- Small cover piece at the root of a robot hand's thumb. It closes the window in the thumb's front cover, where a curved guard slides in as the knuckle bends.
- Datum: knuckle axis; x toward the thumb tip, depth toward the palm side.
- Seat: a flat metal land 5.6 mm wide, x = 8.4 to 13 mm, at depth 8.4 mm, with an M1.6 tapped hole at x = 10.7 mm.
- The guard turns about the knuckle axis with an outside radius of 7.9 mm and must pass underneath.
- The window is about 7 mm wide and ends, rounded, at x = 14.8 mm. The cover's face near the knuckle is at depth 10.2 mm.
- Worst load: 15 N from a gripped object on the unsupported end.
- Visible, often touched, wiped clean. 50 a year.

The piece has to reach back over the guard's path from a land that starts at x = 8.4 mm. A flat plate does this, so it is laser-cut from 1 mm stainless 304 and polished; it needs no bend and no tool.

It runs from x = 6.0 to 13.3 mm and overhangs the land by 2.4 mm. Its underside corner is 10.3 mm from the knuckle axis, well outside the guard's 7.9 mm. At 15 N the overhang sees 15 × 2.4 = 36 N mm, about 41 MPa at the land's edge, where the plate is 5.4 mm wide and the engraved line crosses the section twice.

The root is 5.6 mm wide, like the land, and the far end is round about the screw. That leaves about 0.8 mm or more to the window's sides. One countersunk M1.6 screw holds it with its head flush, so nothing catches. The 3 mm countersink is 0.6 mm deep and leaves 0.4 mm of straight hole below. A fine engraved line follows the edge, 0.55 mm inside it.

The model, in build123d:

```python
"""Thumb tongue. X runs from the knuckle axis toward the thumb tip.

Z = 0 is the underside, which lies on the land at depth 8.4; +Z points to the palm side.
"""

import functools
import math
from build123d import *

LUG = 2.8
SUNK_M16 = 3
M16_CLEAR = 1.8
TONGUE_SCREW = 10.7
TONGUE_START = 6.8
TONGUE_RIM, ENGRAVED = 0.55, (0.15, 0.3)  # a line runs so far inside its edge; width and depth
PLATE_T = 1


def polar(r, angle):
    return r * math.cos(math.radians(angle)), r * math.sin(math.radians(angle))


def outline(*corners):
    """A face from corners (x, y) or (x, y, radius)."""
    with BuildSketch(mode=Mode.PRIVATE) as sketch:
        points = [c[:2] for c in corners]
        clockwise = sum((b[0] - a[0]) * (b[1] + a[1]) for a, b in zip(points, points[1:] + points[:1])) > 0
        Polygon(*(points[::-1] if clockwise else points), align=None)
        for x, y, *radius in corners:
            if radius:
                fillet(sketch.vertices().sort_by_distance((x, y, 0))[0], radius[0])
    return sketch.sketch_local


def belt(*circles):
    """The face inside a belt round circles (x, y, radius), listed anticlockwise."""
    runs = []
    for (ax, ay, ar), (bx, by, br) in zip(circles, circles[1:] + circles[:1]):
        out = math.degrees(math.atan2(by - ay, bx - ax) - math.acos((ar - br) / math.hypot(bx - ax, by - ay)))
        runs.append((out, Vector(ax, ay) + Vector(polar(ar, out)), Vector(bx, by) + Vector(polar(br, out))))
    edges = []
    for (out, a, b), (next_out, c, _), (x, y, r) in zip(runs, runs[1:] + runs[:1], circles[1:] + circles[:1]):
        edges.append(Edge.make_line(a, b))
        if r:
            edges.append(Edge.make_three_point_arc(b, Vector(x, y) + Vector(polar(r, out + (next_out - out) % 360 / 2)), c))
    return Face(Wire(edges))


ALONG = {"X": (Plane.YZ, 1), "Y": (Plane.XZ, -1), "Z": (Plane.XY, 1)}


def prism(face, axis, a, b, edge=0):
    """The face drawn out along an axis from a to b; edge rounds both its ends."""
    plane, way = ALONG[axis]
    solid = Solid.extrude(plane.offset(way * a) * face.faces()[0], plane.z_dir * way * (b - a))
    return solid.fillet(edge, [e for f in solid.faces().filter_by(plane) for e in f.edges()]) if edge else solid


def turned(*profile):
    """A solid of revolution about Z through points (diameter, z)."""
    return Solid.revolve(Plane.XZ * outline(*((d / 2, z) for d, z in profile)).faces()[0], 360, Axis.Z)


def cut(*shapes):
    for shape in shapes:
        add(shape, mode=Mode.SUBTRACT)


def facing(at, way):
    """The place of a screw, pin or magnet whose +Z points that way."""
    return Location(Plane(at, z_dir=way))


def sunk(head, hole, mouth, way, depth):
    """A countersunk hole of 90 degrees, open outward."""
    return facing(mouth, way) * turned((0, -2), (head, -2), (head, 0), (hole, (head - hole) / 2), (hole, depth), (0, depth))


def tongue_plan(grow=0):
    return belt((TONGUE_START, LUG - 0.8, 0.8 + grow), (TONGUE_START, 0.8 - LUG, 0.8 + grow), (TONGUE_SCREW, 0, 2.6 + grow))


@functools.cache
def make_thumb_tongue():
    width, depth = ENGRAVED
    with BuildPart() as part:
        with BuildSketch():
            add(tongue_plan())
        extrude(amount=PLATE_T)
        cut(prism(tongue_plan(width / 2 - TONGUE_RIM) - tongue_plan(-width / 2 - TONGUE_RIM), "Z", PLATE_T - depth, PLATE_T))
        cut(sunk(SUNK_M16, M16_CLEAR, (TONGUE_SCREW, 0, PLATE_T), (0, 0, -1), 2))
    return part.part


result = make_thumb_tongue()
```
